This piece ties the two legs of a standing show figure together and carries its waist drive; the datum is the waist axis, x to the figure's left, y backward. Below, flat leg heads centre on (52, −10) and (−114, −9), each with M8 threads at x = −5, y = ±38 and x = 18, y = ±22 from its centre. On top stands the drive, 92 mm across, with M5 threads at (±19, ±33) and 6 mm pins at (±27, 0). Covers and a cable post stand on top at (−62 and −30, −56 and −68), (−66, −16), (14, −56), (−74, 84), (36, 82), (99, 44 and 62), (−133, −43 and 27) and (57 and 69, 49.5). A circuit board with holes on 68 × 32 hangs below (−18, 70), and its three leads rise at (34, 61). The waist brings 50 N m and 200 N. Sixty a year, indoors.

Everything here bears on one of two parallel faces, so a flat plate does the job: mild steel S235, 6 mm thick, laser cut, then drilled, reamed and tapped in a jig.

The weakest section runs through the two 9 mm screw holes nearest the waist on the right leg. About 90 mm of width is left there, so 50 N m gives at most 50,000 / (90 × 6² / 6) = 93 MPa, two fifths of yield.

Six millimetres is also 1.5 diameters of thread for M4, so covers and post screw straight into the plate without nuts. The board takes M3 threads from below. The outline reaches out where a leg head or a cover's foot needs it. Two reamed 6 mm holes set the drive's place and direction. The leads pass through a 22 mm hole, which is large enough for a rubber grommet that keeps them off the cut edge.

CAD program (build123d, mm):

```python
"""Pelvis bridge. The origin lies on the waist axis at the floor, 1010 below the plate."""

import math
from build123d import *

CUT = Mode.SUBTRACT
UP = (0, 0, 1)
DOWN = (0, 0, -1)
BACK = (0, 1, 0)
BOTH = (1, -1)
CLEAR = {2: 2.4, 2.2: 2.5, 2.5: 2.9, 2.9: 3.3, 3: 3.4, 4: 4.5, 5: 5.5, 8: 9}


def along(point, way):
    return Plane(point, z_dir=way).location


def spots(way, *points):
    """Places of screws or holes: the origin is where the head bears, z points out of the work."""
    return [along(p, way) for p in points]


def circle_of(diameter, count=4, start=45):
    return [(diameter / 2 * math.cos(a), diameter / 2 * math.sin(a)) for a in (math.radians(start + 360 * k / count) for k in range(count))]


PAD_H = 3
BASE_T = 12
DECK = PAD_H + BASE_T
FLANGE_T = 10
HIP_HOLES = [(x, s * y) for x, y in ((-5, 38), (18, 22)) for s in BOTH]  # M8
BRIDGE_Z, BRIDGE_T = 1010, 6
BRIDGE_TOP = BRIDGE_Z + BRIDGE_T
HIP_BEND_Z = 925  # the tubes stand upright from here
KNEE_BEND = 36  # below the knee's centre
STANCE = {1: ((253, 50, 150), (140, -2, 592), (77, -6, 922), 8), -1: ((-157, -22, 150), (-133, -22, 609), (-136, -8, 939), 0)}
TUBE_LEAN = 0.07  # inward in the thigh, a mm of height
GUARD_SCREWS = {1: spots(UP, *((99, y, BRIDGE_TOP + 4) for y in (44, 62))), -1: spots(UP, *((-133, y, BRIDGE_TOP + 4) for y in (-43, 27)))}  # so far out that a driver passes the body above
PELVIS_SCREWS = spots(UP, *((x, y, BRIDGE_TOP + 4) for x in (-62, -30) for y in (-56, -68)))
BELLY_SCREWS = spots(UP, (-66, -16, BRIDGE_TOP + 4), (14, -56, BRIDGE_TOP + 4))
SEAT_SCREWS = spots(UP, (-74, 84, BRIDGE_TOP + 4), (36, 82, BRIDGE_TOP + 4))
POWER_BOARD = (76, 40, 68, 32)  # length, width and hole pitches
POWER_AT = Pos(-18, 70, BRIDGE_Z) * Rot(180, 0, 0)
BOARD_T, BOARD_LIFT = 1.6, 5
LEAD_HOLE, LEAD_HOLE_D = (34, 61), 22  # in the bridge
POST_Y = (45, 54)
POST_SCREWS = spots(UP, *((x, sum(POST_Y) / 2, BRIDGE_TOP + 4) for x in (57, 69)))
MODULES = {
    "waist": dict(d=92, length=65, out=82, rise=4, pilot=50, circle=70, count=6, thread=5, dowel=6, front=0, rear=76, case_thread=5, case_dowel=6, watts=60, rated=14, peak=20, grams=1400),
    "shoulder": dict(d=58, length=54, out=44, rise=3, pilot=25, circle=36, count=6, thread=4, dowel=5, front=51, rear=44, case_thread=3, case_dowel=2.5, watts=40, rated=9.5, peak=15, grams=560),
    "arm": dict(d=46, length=54, out=26, rise=3, pilot=10, circle=18, count=4, thread=3, dowel=2.5, front=0, rear=36, case_thread=3, case_dowel=2.5, watts=20, rated=4.5, peak=6, grams=330),
    "small": dict(d=36, length=38, out=22, rise=3, pilot=8, circle=16, count=4, thread=3, dowel=2.5, front=30, rear=26, case_thread=3, case_dowel=2.5, watts=10, rated=2.2, peak=4, grams=140),
    "wrist": dict(d=24, length=29, out=16, rise=3, pilot=5, circle=11, count=4, thread=2, dowel=1.5, front=0, rear=16, case_thread=2, case_dowel=1.5, watts=5, rated=0.6, peak=1, grams=52),
}
WAIST_Z, WAIST_DROP = 1145, 60  # the waist's tilt axes, and the drive's output below them
WAIST_MODULE_AT = Pos(0, 0, WAIST_Z - WAIST_DROP - MODULES["waist"]["rise"])


def moved(place, places):
    return [place * p for p in places]


def on(axis, u, v, w):
    return Vector({"x": (w, u, v), "y": (u, w, v), "z": (u, v, w)}[axis])


def outline(axis, at, corners):
    """A sketch square to an axis, from corners (u, v) or (u, v, radius)."""
    points, ends = [on(axis, c[0], c[1], at) for c in corners], []
    for k, corner in enumerate(corners):
        here = points[k]
        if len(corner) < 3:
            ends.append((here,))
            continue
        a, b = (points[k - 1] - here).normalized(), (points[(k + 1) % len(points)] - here).normalized()
        half = math.radians(a.get_angle(b)) / 2
        leg, rise = corner[2] / math.tan(half), corner[2] / math.sin(half) - corner[2]
        ends.append((here + a * leg, here + (a + b).normalized() * rise, here + b * leg))
    edges = []
    for end, after in zip(ends, ends[1:] + ends[:1]):
        if len(end) == 3:
            edges.append(Edge.make_three_point_arc(*end))
        if (after[0] - end[-1]).length > 1e-6:
            edges.append(Edge.make_line(end[-1], after[0]))
    return Face(Wire(edges))


def rod(d, start, end):
    along = Vector(end) - Vector(start)
    return Solid.make_cylinder(d / 2, along.length, Plane(start, z_dir=along))


def pad(axis, low, high, corners, mode=Mode.ADD):
    """Extrudes a sketch along an axis."""
    extrude(outline(axis, low, corners), amount=abs(high - low), dir=on(axis, 0, 0, math.copysign(1, high - low)), mode=mode)


def disc(axis, low, high, d, *centres, mode=Mode.ADD):
    """Round bosses or bores along an axis."""
    add([rod(d, on(axis, *c, low), on(axis, *c, high)) for c in centres or [(0, 0)]], mode=mode)


def holes(places, d, depth, above=0):
    add(moved_solid(places, rod(d, (0, 0, above), (0, 0, -depth))), mode=CUT)


def moved_solid(places, solid):
    return [solid.moved(p) for p in places]


def screw_holes(places, d, depth, above=0.5):
    holes(places, CLEAR[d], depth + 0.01, above)


def front_screws(kind, grip):
    return spots(UP, *((x, y, grip) for x, y in circle_of(MODULES[kind]["front"]) if x))


def rear_screws(kind, grip):
    m = MODULES[kind]
    pattern = [p for p in circle_of(m["rear"], 6, 0) if abs(p[1]) > 1] if kind == "waist" else circle_of(m["rear"])
    return spots(DOWN, *((x, y, -m["length"] - grip) for x, y in pattern))


def case_dowels(kind, face="rear"):
    """A dowel locates the case on the piece that holds it, and a diamond pin clocks it; x runs along the line between them."""
    m = MODULES[kind]
    if face == "front":
        return spots(UP, *((s * m["front"] / 2, 0, 0) for s in BOTH if m["front"]))
    return spots(DOWN, *((s * round(0.35 * m["rear"]), 0, -m["length"]) for s in BOTH))


def dowel_holes(places, d, grip):
    """Reamed through the piece that goes on over the dowels."""
    holes(places, d, 0, grip)


def on_case(kind, place, grip, face="rear", seats=screw_holes):
    """The dowel and screw holes of the piece that holds a module's case."""
    m = MODULES[kind]
    seats(moved(place, (rear_screws if face == "rear" else front_screws)(kind, grip)), m["case_thread"], grip)
    dowel_holes(moved(place, case_dowels(kind, face)), m["case_dowel"], grip)


def leg_frames(side):
    """Boot, shin and thigh: z runs up the limb, y points back."""
    ankle, knee, hip = (Vector(p) for p in STANCE[side][:3])
    limb = lambda up, turn: Plane(knee, x_dir=Vector(BACK).cross(up), z_dir=up).location * Rot(0, 0, side * turn)
    return Pos(ankle.X, ankle.Y, DECK), limb(knee - ankle, 0), limb(hip - knee, STANCE[side][3])


def tube_corners(side):
    """Where the straights of a leg tube meet, from the foot flange to the hip flange."""
    boot, shin, thigh = leg_frames(side)
    knee = (shin * Pos(0, 0, -KNEE_BEND)).position
    lean = (thigh * Pos(-side * TUBE_LEAN * 300, 0, 300)).position - knee
    hip = knee + lean * ((HIP_BEND_Z - knee.Z) / lean.Z)
    return [boot.position + Vector(0, 0, FLANGE_T), Vector(STANCE[side][0]), knee, hip, Vector(hip.X, hip.Y, BRIDGE_Z - FLANGE_T)]


def hip_screws(side):
    top = tube_corners(side)[-1]
    return spots(UP, *((top.X + x, top.Y + y, BRIDGE_TOP) for x, y in HIP_HOLES))


def board_screws(board):
    return spots(UP, *((u * board[2] / 2, v * board[3] / 2, BOARD_LIFT + BOARD_T) for u in BOTH for v in BOTH))


with BuildPart() as bridge:
    pad("z", BRIDGE_Z, BRIDGE_TOP, [(-146, -46, 8), (-132, -58, 8), (-80, -58, 8), (-72, -75, 6), (-20, -75, 6), (0, -63, 8), (58, -59, 8), (83, -34, 8), (83, -1, 4), (105, -1, 4), (105, 69, 6),
                                    (52, 70, 8), (44, 91, 8), (-82, 94, 8), (-88, 52, 8), (-132, 44, 8), (-146, 30, 8)])
    screw_holes(hip_screws(1) + hip_screws(-1), 8, BRIDGE_T)
    on_case("waist", WAIST_MODULE_AT, BRIDGE_T)
    holes(PELVIS_SCREWS + BELLY_SCREWS + SEAT_SCREWS + POST_SCREWS + GUARD_SCREWS[1] + GUARD_SCREWS[-1], 4, 20)
    holes(moved(POWER_AT, board_screws(POWER_BOARD)), 3, 20)
    disc("z", BRIDGE_Z, BRIDGE_TOP, LEAD_HOLE_D, LEAD_HOLE, mode=CUT)

result = bridge.part
```
